Two leaf chains raise the inner stage of a lift mast, one on each side. Each needs a lug on the stage's lowest cross-tie. 400 lugs are needed a year, half of them used turned over.

- The tie offers an upright steel face, 110 mm high. The chain runs 37 mm outward from it.
- The chain ends in an M16 threaded anchor, upright, with nuts above and below the lug.
- A hose clamp hangs on the lug too. Its steel plate, 20 mm high and 5 thick, begins 55 mm outward from the tie; its front face lies 17 mm ahead of the chain.
- The middle stage's rail stands upright 20 mm ahead of the chain, from 38 mm outward from the tie on. Lug and clamp plate slide past it as the mast rises, and must not touch it.
- Each chain pulls up with 10.4 kN. If the other one fails, it carries 20.9 kN.
- Everything is welded before the chains go in.

The chain pulls at right angles to a short arm, so thickness counts most. I take a 20 mm plate of S355, laser-cut and welded level, with its edge against the tie.

At the tie the lug is 60 mm wide: 60 × 20² / 6 = 4,000 mm³. In normal work 10.4 kN × 37 mm bends it with 96 MPa. With one chain gone it reaches 193 MPa, still well below yield, so the stage stays up.

Outward the moment falls and the lug narrows to 35 mm, which keeps its front edge 3 mm clear of the middle stage's rail. The anchor's hole is 17.5 mm, with room for the M16 shank to settle in line with its chain.

The end lies 55 mm out and its front edge 17 mm ahead of the chain, so the clamp's plate butts against it with both front faces flush. Plate and lug are both 20 mm high, which gives a level seam. Its front is ground flush, because the rail passes only 3 mm ahead. The outline is flat and has no handed feature, so one cutting file serves both sides.

CAD program (CadQuery, mm):

```python
"""Inner chain lug, as it sits on the left; its end carries the plate of the hose clamp.

x points forward, y outward from the mast's middle, and z = 0 is the underside. The tie's face is at y = 213, the chain at x = -668, y = 250.
"""

import cadquery as cq

MAST_HALF = 345
FLANGE_T = 15
FLANGE_W = 70
WEB_T = 12
ROLLER_ROOM = 38
MIDDLE_Y = MAST_HALF - FLANGE_T - ROLLER_ROOM - WEB_T / 2
INNER_Y = MIDDLE_Y - ROLLER_ROOM - WEB_T
CHAIN_Y = 250
MAIN_PULLEY_AT = (-728, 3170)
PULLEY_PITCH_R = 60
HOSE_Y = 300
MAIN_HOSE_R = 62
CLAMP_SIZE = (64, 20, 10)
CLAMP_PLATE_T = 5
INNER_TIE_T = 12
LUG_T = 20
CLEAR = {3: 3.4, 4: 4.5, 5: 5.5, 6: 6.6, 8: 9, 10: 11, 12: 13.5, 16: 17.5}

CHAIN_FRONT = MAIN_PULLEY_AT[0] + PULLEY_PITCH_R
HOSE_FRONT = MAIN_PULLEY_AT[0] + MAIN_HOSE_R
INNER_TIE_Y = INNER_Y - FLANGE_W / 2 + INNER_TIE_T

front, end = HOSE_FRONT + CLAMP_SIZE[2] + CLAMP_PLATE_T, HOSE_Y - CLAMP_SIZE[0] / 2
lug = (
    cq.Workplane("XY")
    .polyline([
        (CHAIN_FRONT - 30, INNER_TIE_Y),
        (CHAIN_FRONT + 30, INNER_TIE_Y),
        (front, CHAIN_Y - 4),
        (front, end),
        (CHAIN_FRONT - 18, end),
    ])
    .close()
    .extrude(LUG_T)
)
for x, y, radius in [(front, CHAIN_Y - 4, 20), (CHAIN_FRONT - 18, end, 8)]:
    lug = lug.edges("|Z").edges(cq.NearestToPointSelector((x, y, LUG_T / 2))).fillet(radius)

result = (
    lug.faces(">Z")
    .workplane(origin=(CHAIN_FRONT, CHAIN_Y, 0))
    .hole(CLEAR[16])
)
```
